- Purpose: closes the outer face of a pool robot's track wheel and turns with it at 30 rpm.
- Datum: wheel axis; z outward from the robot's middle plane.
- Wheel: a ring with a 103 mm bore ends at z 191. Three beads inside it, 12 mm long and 0.6 mm proud, are centred near z 189 and ramped on both sides. Nothing stands in the bore from z 183 outward except the hub, 26 mm across, with a retaining disc and screw head up to z 195.
- Track: its band lies on a 61.5 mm radius out to z 194.5; its inner teeth end at z 190.5 and reach in to 54.5 mm. It wraps only the front half of the wheel; behind, the wheel's edge is open between the track's two runs.
- Nothing may stand beyond z 200.
- A dealer takes it off with a screwdriver to change the track, then refits it.
- Knocks against pool walls, sun, chlorinated water.
- 80,000 a year.

The cap must hold against knocks yet come off for service, so it snaps in and needs no screws. Under the face, a collar of 101.6 mm enters the wheel's ring. Its lip is 0.5 mm proud and catches 0.4 mm behind the beads. Two 8 mm slots split the collar into halves that can spring inward. The lip slopes on both sides, and a notch 8 mm wide in the skirt takes the screwdriver's blade. The track's band covers the notch in front, so the wheel is first turned until the notch faces rearward, between the track's runs.

The skirt has a radius of 61 mm, which leaves 0.5 mm inside the track's band. Its edge at z 191 stands 0.5 mm outside the track's teeth, so grit finds only a narrow gap.

ASA suits the sun. The face is about 2 mm thick and ends at z 198, inside the limit, and clears the screw head. The tool is gated on a pip in the middle, for even filling of the disc. Splits can't form the groove behind the lip, as the core for the space between collar and skirt stands in their way. Instead the core inside the collar is drawn first; the collar can then spring inward by the lip's 0.5 mm, 1% of its radius, and is stripped off the steel round it.

The model, in CadQuery:

```python
"""Front cap."""

import cadquery as cq

WHEEL_R = 61.5
RING_OUT = 191
CAP_OUT = 198
SPROCKET_BORE_R = 51.5
BEAD = 0.6
BEAD_Z = RING_OUT - 2
COLLAR_SLOT = 8


def turned(profile):
    """A profile of (radius, z) turned about an upright axis."""
    return cq.Workplane("XZ").polyline(profile).close().revolve(360, (0, 0, 0), (0, 1, 0))


def snap_collar(r):
    """The collar under a cap; two slots let it spring, and it snaps 0.4 behind the beads of a ring of that bore."""
    r -= BEAD + 0.1
    collar = turned([(r - 1.6, CAP_OUT - 2), (r + 1.6, CAP_OUT - 2), (r + 1.5, RING_OUT), (r, RING_OUT), (r, BEAD_Z - 0.1), (r + 0.5, BEAD_Z - 0.6),
                     (r + 0.5, BEAD_Z - 1.2), (r - 0.4, BEAD_Z - 3.7), (r - 1.4, BEAD_Z - 3.7)])
    slots = (
        cq.Workplane("XY", origin=(0, 0, BEAD_Z - 4))
        .rect(2 * (r + 3), COLLAR_SLOT)
        .extrude(RING_OUT - BEAD_Z + 4, taper=1)
    )
    return collar.cut(slots)


def pry_notch(r):
    """A notch in a cap's skirt for a screwdriver's blade."""
    return (
        cq.Workplane("XY", origin=(0.9 - r, 0, RING_OUT - 0.1))
        .rect(3.8, 8)
        .extrude(2.6, taper=3)
    )


r = WHEEL_R - 0.5
cap = (
    turned([(0, CAP_OUT), (1.6, CAP_OUT), (2.8, CAP_OUT - 0.7), (3.4, CAP_OUT - 0.3), (r - 6.5, CAP_OUT - 0.7), (r - 5.5, CAP_OUT), (r - 0.8, CAP_OUT), (r - 0.1, CAP_OUT - 0.7),
            (r, RING_OUT), (r - 1.8, RING_OUT), (r - 2, CAP_OUT - 2.7), (0, CAP_OUT - 2.4)])
    .union(snap_collar(SPROCKET_BORE_R))
    .cut(pry_notch(r))
)

result = cap
```
